The cabin tub of our toy car ends in a bare flat top under the windscreen. We want a dark cover on it that reads as a dashboard and also carries the foot of the windscreen.

Measure from the middle of that top's rear edge. Two holes of 2.15 mm go through the top, 5.2 mm forward and 13 mm to each side, with free room below for a factory-made fastening. The windscreen needs support from 9.2 to 11.2 mm forward and 22 to 27 mm to each side. Its inner face is about 4 mm above the top there and climbs toward the rear.

The steering wheel is 15 mm across and stands 20 mm left of the middle. Its rim begins 3.3 mm behind the edge, so stay within 3 mm. Forward the top ends at 9.9 mm, but there is room for 13 mm. Keep inside the tub's width: 74 mm at the rear edge and 65 mm at 10 mm forward. A finger's push on the windscreen is the only load. Yearly need: 100,000.

A thin plate does the covering and two small blocks do the carrying. Both come in one ABS moulding, parted on the flat underside and gated on the front edge, which the body hides.

The plate is 1.1 mm thick and 14 mm long. It widens from 54 mm in front to 72 mm at the rear, so it stays inside the tub's width. In front it reaches 2.3 mm past the tub's top. It overhangs the rear edge by 1.8 mm, which hides the joint and leaves 1.5 mm to the steering wheel's rim.

The blocks are 2 × 5 mm in plan. Their tops follow the windscreen's inner face 0.25 mm below it, so the pane goes in freely and rests only when pushed. Of their 2 mm, 1.3 mm stand ahead of the tub's top. Plate and block together are over 3 mm thick where that top ends, and the studs behind keep the plate from tipping, so a finger's push is carried.

A cowl 1 mm high and 14 mm wide marks the driver's side, centred on the steering wheel.

Two 2 mm studs pass through the tub's holes and are heat-staked below, so no fastener shows from above.

The model, in FreeCAD:

```python
"""Dashboard, in the car's coordinates: the middle of the tub top's rear edge lies at x = 58.2, y = 0, z = 42; forward is -x, left is -y."""

import math
import FreeCAD as App
import Part
from FreeCAD import Vector

DRAFT = 1
GAP = 0.25
PEG = 2
STAKE_BRIM, STAKE_HEIGHT = 0.6, 1.1  # the head of a heat-staked stud
WALL = 1.6
SILL_Z = 10  # lower edge of body and chassis
FLANK = [  # x, half width at the foot, crease y and z, belt y and z
    (15, 15.5, 14, 30.5, 10, 36), (20, 22.3, 20.3, 31, 14.5, 38), (26, 28.2, 26.7, 31.5, 21, 40),
    (33, 33.6, 32.8, 32, 29, 41.8), (41, 38.2, 38.2, 32.5, 35.7, 43.2), (50, 41.8, 42.3, 33.3, 39.9, 44.2),
    (61, 44.2, 44.9, 35.3, 42.2, 44.7), (75, 45.2, 45.7, 36.8, 43.2, 45.2), (90, 45.4, 45.7, 38.2, 43.6, 45.7),
    (105, 44.9, 45.1, 39.6, 43.5, 46.2), (115, 44, 44.2, 40.3, 42.9, 46.5), (125, 42.3, 42.2, 40.2, 41, 46.1),
    (140, 40, 39.6, 39, 38.6, 45), (165, 37.3, 36.6, 36.3, 35.8, 42.6), (190, 33, 32.4, 34, 31.8, 39.6)]
CANOPY = [  # x, base y and z, corner y and z, crown z, shares of side and top that the corner rounds off
    (15, 8, 36.4, 5, 37, 37.4, 0.45, 0.3), (26, 18, 40.5, 12, 41.4, 41.8, 0.45, 0.3), (34, 25.5, 42.4, 19, 43, 43.3, 0.45, 0.3),
    (40, 30.5, 43.4, 24, 44.1, 44.4, 0.45, 0.3), (44, 33, 44, 27, 45.4, 45.9, 0.45, 0.3), (50, 36.6, 44.6, 29.5, 49.3, 50.2, 0.45, 0.3),
    (58, 40.2, 44.9, 30.5, 55.2, 56.4, 0.45, 0.3), (66, 41.8, 45.1, 30.7, 61.2, 62.5, 0.38, 0.3), (71, 42.3, 45.3, 30.7, 64.5, 65.7, 0.3, 0.27),
    (76, 42.6, 45.5, 31.1, 66, 67, 0.24, 0.22), (83, 42.8, 45.8, 31.6, 66.1, 67.1, 0.17, 0.15), (100, 43, 46.7, 32.4, 65.1, 66.1, 0.12, 0.11),
    (118, 41.9, 47.3, 32.3, 63.5, 64.5, 0.12, 0.1), (124, 40.7, 47.1, 31.7, 62.6, 63.4, 0.11, 0.06), (148, 37.2, 45.2, 30.8, 57.1, 57.6, 0.1, 0.05),
    (170, 34.6, 43.1, 30.3, 51.9, 52.4, 0.15, 0.05), (190, 31.2, 40.6, 29, 47.3, 47.8, 0.25, 0.07)]
SILL_EXTRA = [(15, 0), (33, 0), (50, 0.45), (65, 0.85), (100, 0.85), (112, 0), (190, 0)]  # x, more wall behind hollow and scoop
TUB_WALL = 1.1
DASH_X = 48
DASH_FACE = 58.2
DASH_Z = 42
SEAT_Y = 20
DASHBOARD, DASH_PEG = [(DASH_X - 2, 27, 2), (52, 33.5, 4), (60, 36, 1.5)], (53, 13)
SCREEN_REST = (47, 49, 22, 27)  # x and y of the ribs that carry the windscreen's foot


def outline(points, z, inward=0):
    """A flat wire at z round convex, counterclockwise corners (x, y, radius), moved inward."""
    corners = []
    for before, point, after in zip(points[-1:] + points[:-1], points, points[1:] + points[:1]):
        a, b, c = [Vector(p[0], p[1], z) for p in (before, point, after)]
        m = (b - a).cross(Vector(0, 0, 1)).normalize()
        n = (c - b).cross(Vector(0, 0, 1)).normalize()
        way = (m + n) * (1 / (1 + m.dot(n)))
        if point[2]:
            centre, radius = b - way * point[2], point[2] - inward
            corners.append([centre + m * radius, centre + (m + n).normalize() * radius, centre + n * radius])
        else:
            corners.append([b - way * inward])
    edges = []
    for corner, following in zip(corners, corners[1:] + corners[:1]):
        if len(corner) == 3:
            edges.append(Part.Arc(*corner).toShape())
        edges.append(Part.LineSegment(corner[-1], following[0]).toShape())
    return Part.Wire(edges)


def both(half):
    """A symmetric outline from its half."""
    return [(x, -y, radius) for x, y, radius in half] + half[::-1]


def oblong(u0, u1, v0, v1, radius=0):
    return [(u, v, radius) for u, v in ((u0, v0), (u1, v0), (u1, v1), (u0, v1))]


def along_z(points, start, end, taper):
    """An outline at start, drawn up to end and narrowing by taper degrees."""
    inward = (end - start) * math.tan(math.radians(taper))
    return Part.makeLoft([outline(points, start), outline(points, end, inward)], True, True)


def stud(x, y, start, end, staked):
    """A stud that passes down through another piece to end: staked to a head there, or as moulded, with the same volume."""
    radius, down = PEG / 2, Vector(0, 0, -1)
    head = radius + STAKE_BRIM
    length = start - end
    if not staked:
        length += 1.1 * STAKE_HEIGHT * (head / radius) ** 2
    tip = radius - length * math.tan(math.radians(0.6))
    solids = [Part.makeCone(radius, tip, length, Vector(x, y, start), down)]
    if staked:
        solids.append(Part.makeCylinder(head, STAKE_HEIGHT, Vector(x, y, end), down))
    return solids


def pair(solid):
    return [solid, solid.mirror(Vector(0, 0, 0), Vector(0, 1, 0))]


def sizes_at(rows, x):
    """The sizes at x, on smooth curves through the rows that never overshoot them."""
    k = min(max(sum(r[0] <= x for r in rows) - 1, 0), len(rows) - 2)

    def rate(i, c):
        return (rows[i + 1][c] - rows[i][c]) / (rows[i + 1][0] - rows[i][0])

    def slope(i, c):
        p, q = rate(max(i - 1, 0), c), rate(min(i, len(rows) - 2), c)
        return 2 * p * q / (p + q) if p * q > 0 else 0

    h = rows[k + 1][0] - rows[k][0]
    t = (x - rows[k][0]) / h
    return [(1 + 2 * t) * (1 - t) ** 2 * rows[k][c] + t * t * (3 - 2 * t) * rows[k + 1][c]
            + h * t * (1 - t) * ((1 - t) * slope(k, c) - t * slope(k + 1, c)) for c in range(1, len(rows[0]))]


def inset(corners, x, depth):
    """The corners (y, z) of a half section, from the foot up to the middle, moved square to the skin by depth."""
    here, ahead, behind = [[Vector(p[0], p[1], 0) for p in corners(x + step)] for step in (0, -2, 2)]
    normals = [Vector((b - a).y, -(b - a).x, 0).normalize() for a, b in zip(here, here[1:])]
    side, up = Vector(1, 0, 0), Vector(0, 1, 0)
    pairs = zip([side, *normals[1:-1], normals[-1], up], [side, *normals[:-1], up])
    out = []
    for p, a, b, (m, n) in zip(here, ahead, behind, pairs):
        way = (m + n).normalize()
        out.append(p - way * (depth * math.hypot(1, (b - a).dot(way) / 4) / way.dot(n)))
    return out


def hull_corners(x):
    foot, crease_y, crease_z, belt_y, belt_z = sizes_at(FLANK, x)
    base_y, base_z, corner_y, corner_z, crown, _, share = sizes_at(CANOPY, x)
    peak = corner_z + 2 * (crown - corner_z) / (1 + share)
    return [(foot, SILL_Z - 2), (crease_y, crease_z), (belt_y, belt_z), (base_y, base_z), (corner_y, corner_z), (0, peak)]


def room_corners(x):
    """The inside of the hull: it widens downward everywhere, so that the core draws."""
    foot, crease, belt, base, corner, peak = inset(hull_corners, x, WALL)
    foot = Vector(foot.x - sizes_at(SILL_EXTRA, x)[0], SILL_Z - 4, 0)
    crease = Vector(min(crease.x, foot.x - 0.35), crease.y, 0)
    belt = Vector(min(belt.x, crease.x - 0.25), belt.y, 0)
    base = Vector(min(base.x, belt.x - 0.35), max(base.y, belt.y + 0.15), 0)
    return foot, crease, belt, base, corner, peak


def bezier(points):
    curve = Part.BezierCurve()
    curve.setPoles(points)
    return curve.toShape()


def hull_section(x):
    """The room inside the cabin and tail across x."""
    foot, crease, belt, base, corner, peak = room_corners(x)
    side_share, top_share = sizes_at(CANOPY, x)[5:]
    eave, shoulder = corner + (base - corner) * side_share, corner + (peak - corner) * top_share
    spans = [(foot, crease), (crease, belt), (belt, base), (base, eave), (eave, corner, shoulder)]
    right = [[Vector(x, p.x, p.y) for p in span] for span in spans]
    left = [[Vector(x, -p.y, p.z) for p in span[::-1]] for span in right[::-1]]
    roof, floor = [right[-1][-1], Vector(x, 0, peak.y), left[0][0]], [left[-1][-1], right[0][0]]
    return Part.Wire([bezier(span) for span in (*right, roof, *left, floor)])


def hull():
    """The room inside cabin and tail as one solid."""
    sections = [hull_section(x) for x in range(FLANK[0][0], FLANK[-1][0] + 1, 5)]
    return Part.makeLoft(sections, True, False, False, 8)


staked = True

rest = along_z(oblong(*SCREEN_REST), DASH_Z + TUB_WALL, DASH_Z + 8, DRAFT)
rest = rest.common(hull().translated(Vector(0, 0, -GAP)))

cover = along_z(both(DASHBOARD), DASH_Z, DASH_Z + TUB_WALL, 5)
pieces = pair(rest)
pieces.append(along_z(oblong(DASH_FACE - 4, DASH_FACE + 1.2, -SEAT_Y - 7, -SEAT_Y + 7, 2), DASH_Z + TUB_WALL, DASH_Z + 2.1, 20))  # cowl
for side in (-1, 1):
    pieces += stud(DASH_PEG[0], side * DASH_PEG[1], DASH_Z, DASH_Z - TUB_WALL, staked)

result = cover.multiFuse(pieces).removeSplitter()
Part.show(result)
```
